Along each long edge of a robot's 10 mm base plate stands a frame to which the outer covers are screwed. The covers lean inward by 1.2° and sit 5 mm outside it; their M5 screws come, from the robot's middle and the base plate's top, at x = ±224 (42 and 169 high) and x = ±420 (42 high). A battery 348 mm wide must slide out through the frame, centred, from 100 mm high upward. People lean on the covers with 200 N at the upper screws, while collisions are taken elsewhere. We need 400 a year.

Six screw points and a wide gap for the battery give the shape: a low strip 870 mm long and 57 high, with two uprights 34 mm wide that end 183 above the base plate. The 416 mm between the uprights lets the battery pass.

It is laser-cut from 5 mm S235, thick enough to tap M5 directly, so no loose nuts are needed behind the covers. Someone who leans at one upper screw puts the whole 200 N on one upright. It bends over the strip's upper edge with 200 x 112 = 22.4 N m, or 158 MPa, two thirds of the 235 MPa at which S235 yields.

Two tabs at x = ±300 stand in slots in the base plate's edge and place the frame for welding. The upper corners are rounded to 5 mm.

The model, in FreeCAD:

```python
"""Side frame. Heights (y) count from the floor; the base plate's top is at 35."""

import FreeCAD as App
import Part
from FreeCAD import Vector

SKIN_Z = 57  # lower edge of all covers
LEDGE_Z = 262
SHELL_X = 208
FOOT_Z = 95
PANEL_SCREWS = [(s * x, z) for s in (-1, 1) for x, z in ((224, 204), (224, 77), (420, 77))]
BASE_Z = 25
BASE_T = 10
BASE_TOP = BASE_Z + BASE_T
TAB_L = 30
TAB_H = 8
FRAME_TABS = (-300, 300)
WALL_T = 5


def mirrored(half):
    """A whole outline from its half at +x, listed from bottom to top."""
    return [*half, *[(-x, y) for x, y in reversed(half)]]


def punch(points, d):
    """Round holes, as cylinders to cut from the plate."""
    return [Part.makeCylinder(d / 2, WALL_T + 2, Vector(x, y, -1)) for x, y in points]


def tabs(spots, z):
    """Tabs about a height, as boxes to fuse to the plate."""
    return [Part.makeBox(TAB_L, 2 * TAB_H, WALL_T, Vector(u - TAB_L / 2, z - TAB_H, 0)) for u in spots]


def make_side_frame():
    outline = mirrored([(435, BASE_TOP + 0.2), (435, FOOT_Z - 3), (242, FOOT_Z - 3), (242, 218), (SHELL_X, 218), (SHELL_X, FOOT_Z - 3)])
    points = [Vector(x, y, 0) for x, y in outline]
    flat = Part.Face(Part.makePolygon(points + points[:1]))
    frame = flat.extrude(Vector(0, 0, WALL_T))
    corners = [
        e for e in frame.Edges
        if e.BoundBox.ZLength > WALL_T / 2 and SKIN_Z < e.CenterOfMass.y < LEDGE_Z
    ]
    frame = frame.makeFillet(5, corners)
    frame = frame.multiFuse(tabs(FRAME_TABS, BASE_TOP)).removeSplitter()
    return frame.cut(punch(PANEL_SCREWS, 5))


result = make_side_frame()
Part.show(result)
```
